A stepper of 0.42 N m drives a small aluminium worm through this piece, which must pass torque but no thrust, and leave the shaft free to slide and to sit slightly off centre. Taking the inner end of the worm's 9 mm bore as zero, the bore is open toward the motor for 20 mm and closed by a narrower relief beyond zero; the steel shaft is 5 mm across with a flat 0.5 mm deep, enters blind from the open end, and runs 1 mm past zero, its flat reaching 14 mm back toward the motor. 100 are needed a year.

A D-shaped hole is broached right through, which the worm's blind bore would not allow, so the D goes into a separate bush. Brass turns and broaches easily and slides well on a steel shaft.

The outside is 9.04 mm, a press fit of 0.04 in the worm. At 12 mm long the whole bush lies on the shaft's flat. The hole is 5.15 mm with its flat 2.075 mm from the centre, which leaves 0.075 mm all round for sliding and misalignment. A 45° mouth, 6.15 mm wide, guides the shaft in where the fitter can't see it.

The torque bears on the edge of the flat, 1.5 mm off centre: 0.42 / 0.0015 = 280 N, spread along 11.5 mm. The price of the free fit is about 3° of lost motion each way at the motor.

CAD program (build123d, mm):

```python
"""Drive bush. Its D hole takes the motor's torque, and leaves the shaft free along and across."""

import math
from dataclasses import dataclass, replace
from build123d import *

LEAD_IN = 0.5
END_PLAY = 0.05  # on each face of a slide ring that locates its hub
END_FLOAT = 0.75  # off each face of the far ring where a fork ties both hubs: that ring takes radial load only, and its hub floats
BUSH_PRESS = 0.04


@dataclass(frozen=True)
class Motor:
    """Hybrid stepper with a NEMA flange."""
    frame: int
    side: float
    length: float
    pitch: float  # of the four screws
    screw: int
    deep: float  # of the screw holes
    pilot: float
    boss: float
    shaft: float
    out: float  # shaft length
    front: float  # end caps
    rear: float
    corner: float
    notch: float  # room for screw heads behind through holes
    torque: float  # holding
    running: float  # what is left at the joint's top speed on 36 V
    amps: float
    grams: tuple  # caps, stator, shaft


@dataclass(frozen=True)
class Bearing:
    name: str
    bore: float
    outside: float
    width: float
    race: float  # outside of the inner ring


@dataclass(frozen=True)
class Coupling:
    """Jaw coupling: two hubs, each with a set screw on a flat, and a spider that gives sideways and passes no thrust."""
    bore: float
    outside: float
    hub: float
    gap: float  # between the hubs
    screw: tuple  # diameter, length
    torque: float
    grams: tuple  # hub, spider


SHAFT_FLAT = 0.5
NEMA_17_LONG = Motor(17, 42.3, 60, 31, 3, 4.5, 22, 2, 5, 24, 8, 9, 4.5, 0, 0.65, 0.45, 2.1, (53.2, 442.6, 4.1))
NEMA_17 = replace(NEMA_17_LONG, length=40, torque=0.42, running=0.29, amps=1.7, grams=(50, 226, 4))
B6802 = Bearing("6802", 15, 24, 5, 17.9)
B698 = Bearing("698", 8, 19, 6, 11.5)
B608 = Bearing("608", 8, 22, 7, 12.5)
B685 = Bearing("685", 5, 11, 5, 6.9)
JAW_14 = Coupling(5, 14, 7, 8, (3, 4), 2, (3.2, 0.5))
RING_THICK, RING_PROUD = 6, 1  # slide ring; only its inner land stands proud and runs
HUB_RECESS = 1
PRESSURE_ANGLE = 20
WORM_BACKLASH = 0.1
CARTRIDGE_LIP = 2
ABOVE_COUPLING = 2.5
BEARING_ABOVE_MOTOR = 3
SHIM_THICK = 0.1
DRIVE_BUSH, DRIVE_BUSH_LENGTH, DRIVE_PLAY = 9, 12, 0.15
MAGNET_THICK, POLE_PITCH, SENSOR_GAP = 2, 8, 0.5
GUARD_FLOOR = 1
FAR_HUB_GAP = 0.3
FLANGE_SPIGOT = 3


@dataclass(frozen=True)
class Gear:
    size: int
    radius: float  # housing: round end, half its thickness, square end, foot and the foot's front
    half: float
    rear: float
    foot: float
    toe: float
    disc: float  # output disc
    disc_thick: float
    link_circle: float
    link_screw: int
    module: float
    teeth: int
    centres: float
    face: float
    wheel_outside: float
    chamber: float
    guard: float  # the far side of the chamber, where the cables lie
    ring: float  # slide ring: outside, bore, screws
    journal: float
    ring_circle: float
    ring_screw: int
    ring_angles: tuple
    hub: float  # hub: flange, its thickness, bore, pilot
    hub_thick: float
    bore: float
    pilot: float
    wheel_boss: float
    wheel_bore: float
    wheel_circle: float
    screw: int  # wheel screws and keepers
    wheel_screw_grip: float  # thread in the hub
    keeper_length: int
    dowel: tuple  # diameter, length
    dowel_circle: float
    magnet: float  # outside of the ring magnet, which passes the worm's tips like the roots of the teeth
    thread: float  # half the worm's threaded length
    worm_room: float
    neck: float
    upper_at: float
    upper: Bearing
    lower: Bearing
    motor: Motor
    coupling: Coupling
    cartridge: float
    key_angle: float  # of the hole for the coupling's key
    flange_thick: float
    spigot: float
    flange_pitch: float
    flange_screw: int
    way: tuple  # cable hole in the foot, which the plugs pass: x, y, diameter
    coil: float = 0  # radius of the bus's coil in the far hub
    channel: float = 0  # x at which the bus runs up the link
    through: bool = False  # both hubs are driven

    helix = property(lambda s: round(math.degrees(math.atan(s.module / (2 * s.centres - s.module * s.teeth))), 1))
    wheel_d = property(lambda s: s.module * s.teeth / math.cos(math.radians(s.helix)))
    wheel_tip = property(lambda s: s.wheel_d + 2 * s.module)  # in the throat
    worm_d = property(lambda s: 2 * s.centres - s.wheel_d)
    worm_tip = property(lambda s: s.worm_d + 2 * s.module)
    worm_root = property(lambda s: s.worm_d - 2.5 * s.module)
    lead = property(lambda s: round(math.pi * s.wheel_d / s.teeth, 3))
    groove = property(lambda s: s.lead / 2 + WORM_BACKLASH - 2.5 * s.module * math.tan(math.radians(PRESSURE_ANGLE)))  # width at the worm's root
    poles = property(lambda s: 2 * round(math.pi * s.magnet / POLE_PITCH / 2))
    sensor = property(lambda s: (s.magnet + s.wheel_boss) / 4)  # radius at which the encoder chip sits
    ring_at = property(lambda s: s.half + RING_PROUD - RING_THICK)  # distances from the middle plane
    hub_at = property(lambda s: s.ring_at - END_PLAY - s.hub_thick)
    disc_at = property(lambda s: s.half + RING_PROUD + END_PLAY)
    link_at = property(lambda s: s.disc_at + s.disc_thick)
    far_float = property(lambda s: 0 if s.through else END_FLOAT)
    wheel_end = property(lambda s: s.hub_at + HUB_RECESS)
    magnet_at = property(lambda s: s.face / 2 + MAGNET_THICK)
    wheel_back = property(lambda s: s.wheel_end - FAR_HUB_GAP if s.through else s.magnet_at)
    wheel_seat = property(lambda s: s.wheel_end + s.wheel_screw_grip - WHEEL_SCREW_LENGTH)
    ledge = property(lambda s: s.magnet_at + SENSOR_GAP)
    floor = property(lambda s: s.ledge + GUARD_FLOOR)
    cable_at = property(lambda s: s.floor + CABLE_RISE)
    bus_at = property(lambda s: s.floor + BUS_WIDE / 2)  # the bus stands on its edge, on the guard and on the far disc
    bus_out = property(lambda s: s.link_at + BUS_WIDE / 2)
    motor_at = property(lambda s: -s.foot - s.flange_thick)  # along the worm
    shaft_end = property(lambda s: s.motor_at + s.motor.out)
    worm_end = property(lambda s: s.shaft_end + s.coupling.gap if s.coupling else s.motor_at + BEARING_ABOVE_MOTOR)
    lower_at = property(lambda s: s.worm_end + (s.coupling.hub + ABOVE_COUPLING if s.coupling else 0))
    collar_at = property(lambda s: s.lower_at + s.lower.width)
    upper_shoulder = property(lambda s: s.upper_at - (0 if s.coupling else SHIM_THICK))
    flange_top = property(lambda s: s.foot + s.collar_at + CARTRIDGE_LIP if s.coupling else FLANGE_SPIGOT)  # above the foot
    flange_holes = property(lambda s: square(s.flange_pitch))
    flange_screw_length = property(lambda s: 20 if s.coupling else 16)
    motor_screw_length = property(lambda s: 10 if s.flange_thick > 10 else 6)
    motor_screw_seat = property(lambda s: s.motor_screw_length - s.motor.deep + 1 - s.flange_thick)

    def gain(s, friction):
        """Of torque, after the losses of the mesh and the slide rings."""
        lead = math.radians(s.helix)
        return s.teeth * math.tan(lead) / math.tan(lead + math.atan(friction / math.cos(math.radians(PRESSURE_ANGLE)))) / (1 + friction * s.journal / s.wheel_d)

    def throat(s, z):
        """How far the wheel's teeth stand out at z from its middle plane: the arc of a hob as large as the worm's tips."""
        return s.worm_tip / 2 - math.sqrt(s.worm_tip**2 / 4 - z * z)


SIZE_30 = Gear(30, radius=50, half=27, rear=66, foot=60, toe=-6, disc=96, disc_thick=7, link_circle=44, link_screw=4,
               module=1.25, teeth=50, centres=40, face=10, wheel_outside=67, chamber=69, guard=72,
               ring=94, journal=54, ring_circle=83, ring_screw=4, ring_angles=(55, 135, 225, 305),
               hub=66, hub_thick=5, bore=28, pilot=32, wheel_boss=54, wheel_bore=33, wheel_circle=44, screw=4, wheel_screw_grip=7.5,
               keeper_length=16, dowel=(4, 16), dowel_circle=44, magnet=62, thread=11, worm_room=23, neck=11, upper_at=15, upper=B685, lower=B608,
               motor=NEMA_17_LONG, coupling=JAW_14, cartridge=26, key_angle=270, flange_thick=20, spigot=29, flange_pitch=43, flange_screw=3, way=(6, 13, 12.5), coil=12, channel=28)
SIZE_BASE = replace(SIZE_30, foot=27, flange_thick=6, motor=NEMA_17, coupling=None, neck=14, upper_at=20, upper=B698, lower=B6802)
WHEEL_SCREW_LENGTH = 20
ENCODER_THICK = 1
CORE = 1.4
BUS_WIDE = 4 * CORE


@dataclass(frozen=True)
class Connector:
    """A keyed header with its plug."""
    header: str
    plug: str
    long: float
    wide: float
    high: float
    mated: float
    floor: float
    wall: float
    latch: float
    at: tuple  # on its board: x, y, turn


ENCODER = Connector("JST connector header BM07B-SRSS-TB", "JST connector plug SHR-07V-S", 9, 2.9, 4.25, 6.3, 1.3, 0.4, 0, (23.5, 2.7, 90))
SENSOR = replace(ENCODER, header="JST connector header SM07B-SRSS-TB", at=(4.2, 2.9, 90))  # it lies on its side; x is its back
CABLE_RISE = ENCODER_THICK + SENSOR.wide / 2  # above a guard's floor


def square(pitch):
    return [(x * pitch / 2, y * pitch / 2) for x, y in ((1, 1), (-1, 1), (-1, -1), (1, -1))]


def outline(corners, plane=Plane.XY):
    """A face through corners (x, y, radius); a radius shrinks where its sides are too short for it."""
    points, edges, ends = [Vector(c[0], c[1]) for c in corners], [], []
    for k, (p, corner) in enumerate(zip(points, corners)):
        back, on = points[k - 1] - p, points[(k + 1) % len(points)] - p
        half = math.radians(back.get_angle(on)) / 2
        run = min(corner[2] / math.tan(half), 0.49 * back.length, 0.49 * on.length) if len(corner) > 2 else 0
        ends.append((p + back.normalized() * run, p + on.normalized() * run))
        if run:
            crown = p + (back.normalized() + on.normalized()).normalized() * (run / math.cos(half) - run * math.tan(half))
            edges.append(Edge.make_three_point_arc(ends[-1][0], crown, ends[-1][1]))
    edges += [Edge.make_line(ends[k - 1][1], ends[k][0]) for k in range(len(ends))]
    face = Face(Wire(edges))
    return plane * (face if face.normal_at().Z > 0 else -face)


def chamfered(corners):
    """Corners (radius, z, chamfer) of a turned section, as plain points."""
    points = []
    for k, (r, z, *size) in enumerate(corners):
        if not size:
            points.append((r, z))
            continue
        for other in (corners[k - 1], corners[(k + 1) % len(corners)]):
            far = math.dist((r, z), other[:2])
            points.append((r + (other[0] - r) * size[0] / far, z + (other[1] - z) * size[0] / far))
    return points


def section(corners):
    return outline(chamfered(corners), Plane.XZ)


def drive_bush_section(bore):
    r = (DRIVE_BUSH + BUSH_PRESS) / 2
    return [(bore / 2, -DRIVE_BUSH_LENGTH), (r, -DRIVE_BUSH_LENGTH, 0.3), (r, 0, 0.3), (bore / 2, 0)]


DRIVE_BORE = SIZE_BASE.motor.shaft + DRIVE_PLAY
DRIVE_FLAT, DRIVE_MOUTH = DRIVE_BORE / 2 - SHAFT_FLAT, DRIVE_BORE + 2 * LEAD_IN

with BuildPart() as part:
    with BuildSketch(Plane.XY.offset(-DRIVE_BUSH_LENGTH)) as hole:
        Circle(DRIVE_BORE / 2)
        with Locations((0, DRIVE_FLAT)):
            Rectangle(DRIVE_BORE, DRIVE_BORE, align=(Align.CENTER, Align.MIN), mode=Mode.SUBTRACT)
    revolve(section(drive_bush_section(0)), Axis.Z)
    extrude(hole.sketch, DRIVE_BUSH_LENGTH, mode=Mode.SUBTRACT)
    with Locations((0, 0, -DRIVE_BUSH_LENGTH)):
        Cone(DRIVE_MOUTH / 2, 0, DRIVE_MOUTH / 2, align=(Align.CENTER, Align.CENTER, Align.MIN), mode=Mode.SUBTRACT)

result = part.part
```
